In the welded steel base of a tabletop gantry robot, each rear foot stands under a 3 mm floor, between a rail bearer and the side wall. We need a piece that carries the foot's load across to both.

Datum: floor's top face, at the bearer's outer side. The bearer is a 40 mm high box with 6 mm corner radii. The wall's inner face is at x = 100. The foot's centre is at x = 67, 19 mm behind the piece's middle plane, under a boss 20 mm in diameter.

Leads cross above: the lower edge of a 6 mm mains lead is at z = 25 over x = 72, and that of an earth lead at z = 33.5 over x = 40.

When the bridge brakes at the rear, the foot pushes up with about 350 N. It is dry inside. 200 a year.

The foot stands 67 mm from the bearer, and a 3 mm floor alone would flex there. An upright plate on the floor, welded to bearer, floor and wall, takes the load close by. The foot is 19 mm behind its middle, so the floor still bends over the 15 mm to the plate's face. Even a strip of floor no wider than the boss would see 350 x 15 / (20 x 3² / 6) = 175 MPa, under the 235 at which S235 yields.

It is one laser-cut blank of 8 mm S235, without holes or folds, which welds readily to a steel frame. It fills the 100 mm gap. At the bearer it is 33 mm high, so that the weld ends on the flat side, below the corner radius. The bearer's lower corner is round too, which leaves 27 mm of flat to weld to. If the bearer took all the load, the bending stress there would be 350 x 67 / (8 x 27² / 6) = 24 MPa, so stiffness is what I'm buying.

The top falls to 20 mm at the wall, where less depth is needed. The slope also lets the mains lead pass: at x = 72 the plate is 23.6 mm high, under the lead's 25. That leaves only 1.4 mm, and the lead can sag or shake on to the plate, where sharp laser-cut edges might cut the mains insulation. Both long top edges are therefore rounded to 1 mm, before the plate is welded in. With its 8 mm thickness it keeps 5 mm from the foot's boss.

The part in build123d (millimetres):

```python
"""Outer web. The brief's datum lies at x = 158, z = 13 here, and the plate's middle plane at y = 0."""

from build123d import *

HALF_W = 263
WALL = 5
FLOOR_Z = 10
FLOOR_T = 3
INNER = HALF_W - WALL
FLOOR_TOP = FLOOR_Z + FLOOR_T
RIB_T = 8
WEB_TOP = (46, 33)
BEARER_X = 133
BEARER = (50, 40, 4)


def at_y(y):  # a sketch in x and z, extruded toward -y
    return Plane.XZ.offset(-y)


def outline(*corners):
    """A polygon; a third number rounds that corner."""
    with BuildSketch(mode=Mode.PRIVATE) as sketch:
        Polygon(*[c[:2] for c in corners], align=None)
        for c in corners:
            if len(c) == 3:
                fillet(sketch.vertices().sort_by_distance((*c[:2], 0))[0], c[2])
    return sketch.sketch


def prism(plane, sketch, amount, mode=Mode.ADD):
    extrude(plane * sketch, amount, dir=plane.z_dir, mode=mode)


root = BEARER_X + BEARER[0] / 2
with BuildPart() as web:
    prism(at_y(RIB_T / 2), outline((root, FLOOR_TOP), (INNER, FLOOR_TOP), (INNER, WEB_TOP[1]), (root, WEB_TOP[0])), RIB_T)
    fillet(web.faces().sort_by(Axis.Z)[-1].edges().sort_by(SortBy.LENGTH)[-2:], 1)  # the mains lead can sag on to these edges

result = web.part
```
